A micro servo opens two sprung gripper fingers before each fruit, all day long, and this part on its shaft does the pushing. The shaft is 5 mm in diameter with a flat 2 mm from its centre, over a length of 3.5 mm. On each finger a ball bearing, 9 mm in diameter and 4 mm wide, serves as a roller; shut, the rollers' centres stand 10.2 mm either side of the shaft, and both must move out by 4 mm at once. The springs press each roller inward with 30 N when shut, rising to 54 N when open. The servo gives 0.3 N m and can turn half a revolution. Fruit juice reaches the part. The run is 20 a year.

Two equal lobes push both fingers together, so the side forces on the servo's shaft cancel. Each lobe is an arc of 7.5 mm radius about a centre 2.3 mm off the shaft, and its peak stands at 9.8 mm. At rest the cam faces the rollers at about 5.5 mm, just clear of them.

The offset sets the torque. The rollers can't act on a lever longer than 2.3 mm, so the servo needs at most 2 x 54 x 0.0023 = 0.25 N m, before friction. A turn of 140° ends close to the peak, where the springs have hardly any lever to turn the cam back.

It is milled from stainless 420 and faced to 3.5 mm, with 3 mm inner corners for a 6 mm cutter. The bore with its flat is broached before hardening to 52 HRC, which keeps the bearings' rings from wearing a track.

CAD program (FreeCAD, mm):

```python
"""Opener cam."""

import FreeCAD as App
import Part
from FreeCAD import Vector

OPENER_SHAFT = 5
OPENER_FLAT = 2
CAM_T = 3.5
CAM_R = 7.5
CAM_THROW = 2.3
CAM_LOBE = (-59, -54, 117)
CAM_FILLET = 3
X = Vector(1, 0, 0)
Z = Vector(0, 0, 1)
BOTH = (-1, 1)
CAM_BORE, CAM_FLAT = OPENER_SHAFT + 0.04, OPENER_FLAT + 0.02


def upright_edges(shape):
    """The edges along the cam's thickness, nearest to its axis first."""
    mid = Z * (CAM_T / 2)
    edges = [e for e in shape.Edges if abs(e.CenterOfMass.z - mid.z) < 0.001]
    return sorted(edges, key=lambda e: e.CenterOfMass.distanceToPoint(mid))


def make_opener_cam():
    centre = App.Rotation(Z, CAM_LOBE[1]).multVec(X * CAM_THROW)
    end, middle, start = (
        centre + App.Rotation(Z, a).multVec(X * CAM_R) for a in (CAM_LOBE[0], 0, CAM_LOBE[2])
    )
    lobes = []
    for s in BOTH:
        lobes.append(Part.Arc(start * s, middle * s, end * s).toShape())
        lobes.append(Part.LineSegment(end * s, start * -s).toShape())
    cam = Part.Face(Part.Wire(lobes)).extrude(Z * CAM_T)
    cam = cam.makeFillet(CAM_FILLET, upright_edges(cam)[:2])
    cam = cam.makeFillet(0.5, upright_edges(cam)[-2:])

    hole = Part.makeCylinder(CAM_BORE / 2, CAM_T).common(
        Part.makeBox(CAM_BORE, 2 * CAM_BORE, CAM_T, Vector(CAM_FLAT - CAM_BORE, -CAM_BORE, 0))
    )
    return cam.cut(hole)


result = make_opener_cam()
Part.show(result)
```
